This rod ties the front axle of a delivery vehicle to its frame and so fixes the axle sideways.

- At each end it takes a bought rod end with a male M10 thread that reaches to 48 mm from the ball's centre. A lock nut 5 mm thick goes on each.
- The balls' centres are 330 mm apart. The length must be adjustable by a few millimetres, to centre the axle; the rod is off the vehicle when that is done.
- Load along the rod, either way: 1.3 kN in bends, 2.6 kN when a wheel hits a kerb.
- It hangs low behind the bumper, in water and salt.
- 200 a year.

A plain round bar with a tapped hole in each end is enough. Since the rod is off the vehicle for setting, both threads can be right-hand; half a turn of a rod end changes the length by 0.75 mm.

The bar is 266 mm long, so its ends lie 32 mm from the balls' centres. That leaves 16 mm of thread engaged, 1.6 diameters. The thread is 22 mm deep and gives 6 mm for shortening at each end.

I choose 16 mm bright S235. It leaves a 3 mm wall round the M10 thread: 2.6 kN on 122 mm² is 21 MPa. Those hollow ends yield at about 29 kN, 11 times the kerb load. Euler's load for a strut 330 mm long is higher still, about 60 kN, so stiffness isn't in question. Bright bar needs no turning on the outside: it is sawn, drilled, tapped and zinc plated.

CAD program (build123d, mm):

```python
"""Panhard rod."""

import math
from functools import cache
from build123d import *

PANHARD_L = 330
ROD_D = 16
ROD_SHORT = 32
X, Y, Z = Vector(1, 0, 0), Vector(0, 1, 0), Vector(0, 0, 1)
SIGNS = (1, -1)


def sin(a):
    return math.sin(math.radians(a))


def tan(a):
    return math.tan(math.radians(a))


def at(x, y, z, axis=Z, across=None):
    """A place whose z runs along axis."""
    axis = Vector(axis).normalized()
    return Plane((x, y, z), x_dir=across or (Y if abs(axis.X) > 0.9 else X - axis * axis.X), z_dir=axis).location


def line(points, close=False):
    """Straights through corners (x, y), rounded where a corner is (x, y, radius)."""
    spots, ends, edges = [Vector(*p[:2]) for p in points], [], []
    for k, p in enumerate(spots):
        if len(points[k]) == 2:
            ends.append((p, p))
            continue
        a, b, r = (spots[k - 1] - p).normalized(), (spots[(k + 1) % len(spots)] - p).normalized(), points[k][2]
        half = a.get_angle(b) / 2
        ends.append((p + a * r / tan(half), p + b * r / tan(half)))
        edges.append(Edge.make_three_point_arc(ends[-1][0], p + (a + b).normalized() * (r / sin(half) - r), ends[-1][1]))
    edges += [Edge.make_line(p[1], q[0]) for p, q in zip(ends, ends[1:] + ends[:1] * close) if (p[1] - q[0]).length > 1e-6]
    return Wire.combine(edges)[0]


def outline(points, plane=Plane.XY):
    return plane * Face(line(points, close=True))


def rod(d, z0, z1, place=Location()):
    return place * Solid.make_cylinder(d / 2, z1 - z0, Plane.XY.offset(z0))


def turned(profile):
    """A body of revolution about z from corners (radius, z)."""
    return Solid.revolve(outline(profile, Plane.XZ), 360, Axis.Z)


def holes(places, d, depth, above=0):
    add([rod(d, -depth, above, place) for place in places], mode=Mode.SUBTRACT)


ROD_TAP = 22


def track_rod(centres):
    """Its length is set by half turns of a rod end, and locked by the nuts."""
    length = centres - 2 * ROD_SHORT
    with BuildPart() as part:
        Cylinder(ROD_D / 2, length)
        ends = [at(0, 0, s * length / 2, Z * s) for s in SIGNS]
        holes(ends, 10, ROD_TAP)
        add([end * turned([(0, -ROD_TAP - 8.5), (4.25, -ROD_TAP - 6), (4.25, 0), (0, 0)]) for end in ends], mode=Mode.SUBTRACT)
    return part.part


@cache
def make_panhard_rod():
    return track_rod(PANHARD_L)


result = make_panhard_rod()
```
